Everything a drone's camera gimbal carries, 1 kg, hangs from this arm under the yaw motor, and 200 are needed a year. From the yaw axis, the motor's face offers four M2.5 threads at 8.5 mm radius round a shaft head of 12 x 1.5 mm, through which leads pass in an 8 mm bush; a bracket with a 14.1 mm wide channel, which reaches 7 mm inward and 9 mm outward of its M4 screw, takes the arm's underside, 7 mm below that face; the screw must be movable from 51 to 91 mm to balance the camera, and stands at 84 mm with the present one. The load's centre is then under the axis, landings reach 3 g, a 3 mm dowel at 27 mm meets a fixed stop, and away from the motor nothing but that dowel may stand above its face.

Since the load's centre is under the axis but hangs from the far end, the arm bends most at its tip: 29 N x 77 mm = 2.2 N m beside the bracket. With a section of 14 x 7 mm, less slot and screw seat, that is about 49 MPa, comfortable in 6061-T6.

A 4.2 mm slot gives the M4 screw its 40 mm of travel. Along it runs a seat 9.4 mm wide and 3 mm deep, so washer and screw head stay level with the top face. The arm reaches 101 mm from the axis, 114.5 mm overall with its hub, to support the bracket at the far setting.

At the motor, a 27 mm hub has a recess that centres on the shaft's head. The four bell screws are sunk 3 mm from below, and an 8.1 mm hole takes the leads' bush. The stop's dowel is pressed into a 2.98 mm hole.

All features lie along one direction, so it is milled from bar and anodised, with its fits masked.

CAD program (OpenSCAD, mm):

```openscad
// Yaw arm, drawn upside down: z = 0 is the face that meets the motor, on the yaw axis, and +z points down.

$fn = 96;
eps = 0.01;

CLEAR_2_5 = 2.9;  // clearance hole for an M2.5 thread
LEAD_IN = 0.3;
PIN_TIGHT = 2.98;
GIMBAL_SCREWS = [[8.5, 0], [0, 8.5], [-8.5, 0], [0, -8.5]];
GIMBAL_HEAD = [12, 1.5];  // diameter, height
GLUE_GAP = 0.05;
PILOT_PLAY = 0.05;
YAW_Y = -152;
ROLL_BACK = -87;
LINK_W = 14;
LINK_T = 5;
LINK_SLOT = 4.2;
BELL_HUB = 27;
HUB_BOSS = 2;
LINER_D = 8;
SHAFT_WAY = LINER_D + 2 * GLUE_GAP;
YAW_ARM_T = LINK_T + HUB_BOSS;
YAW_SEAT = [9.4, 3];  // the screw's head lies sunk along the slot, level with the face that meets the motor
YAW_TRIM = [-5, 35];
CORNER_THUMB = 9;
YAW_SCREW_R = ROLL_BACK - YAW_Y - CORNER_THUMB;
YAW_ARM_L = YAW_SCREW_R + YAW_TRIM[1] + CORNER_THUMB + 1;
STOP_R = 27;

// Upright holes from z0 to z1.
module drill(points, d, z0, z1) {
    for (p = points)
        translate([p[0], p[1], z0])
            cylinder(d = d, h = z1 - z0);
}

// Chamfers the upper mouth of a bore along z.
module lead_in(d, z) {
    translate([0, 0, z - LEAD_IN])
        cylinder(r1 = d / 2, r2 = d / 2 + LEAD_IN + eps, h = LEAD_IN + eps);
}

// A slot along x, with its round ends centred on x0 and x1.
module slot(x0, x1, d) {
    hull()
        for (x = [x0, x1])
            translate([x, 0])
                circle(d = d);
}

// A bar along +x with a round hub.
module link_outline(hub, length) {
    offset(r = -4) offset(delta = 4)
        union() {
            circle(d = hub);
            translate([0, -LINK_W / 2])
                offset(r = 3) offset(delta = -3)
                    square([length, LINK_W]);
        }
}

// A slotted arm that a motor's bell turns; ends is where its slot begins and ends, and way the hole on the axis.
module bell_link(length, ends, way, thickness) {
    difference() {
        linear_extrude(thickness)
            link_outline(BELL_HUB, length);
        translate([0, 0, -eps])
            linear_extrude(thickness + 2 * eps)
                slot(ends[0] + LINK_SLOT / 2, ends[1] - LINK_SLOT / 2, LINK_SLOT);
        drill([[0, 0]], GIMBAL_HEAD[0] + PILOT_PLAY, -eps, GIMBAL_HEAD[1] + 0.5);  // pilots on the shaft's head
        drill([[0, 0]], way, -eps, thickness + eps);
        lead_in(way, thickness);
        drill(GIMBAL_SCREWS, CLEAR_2_5, -eps, thickness + eps);
        drill(GIMBAL_SCREWS, 5, thickness - 3, thickness + eps);
    }
}

YAW_SLOT = [for (trim = YAW_TRIM) YAW_SCREW_R + trim];  // where the screw stands at each end

difference() {
    bell_link(YAW_ARM_L, [YAW_SLOT[0] - 2, YAW_SLOT[1] + 2], SHAFT_WAY, YAW_ARM_T);
    translate([0, 0, -eps])
        linear_extrude(YAW_SEAT[1] + eps)
            slot(YAW_SLOT[0], YAW_SLOT[1], YAW_SEAT[0]);
    drill([[STOP_R, 0]], PIN_TIGHT, -eps, YAW_ARM_T + eps);
}
```
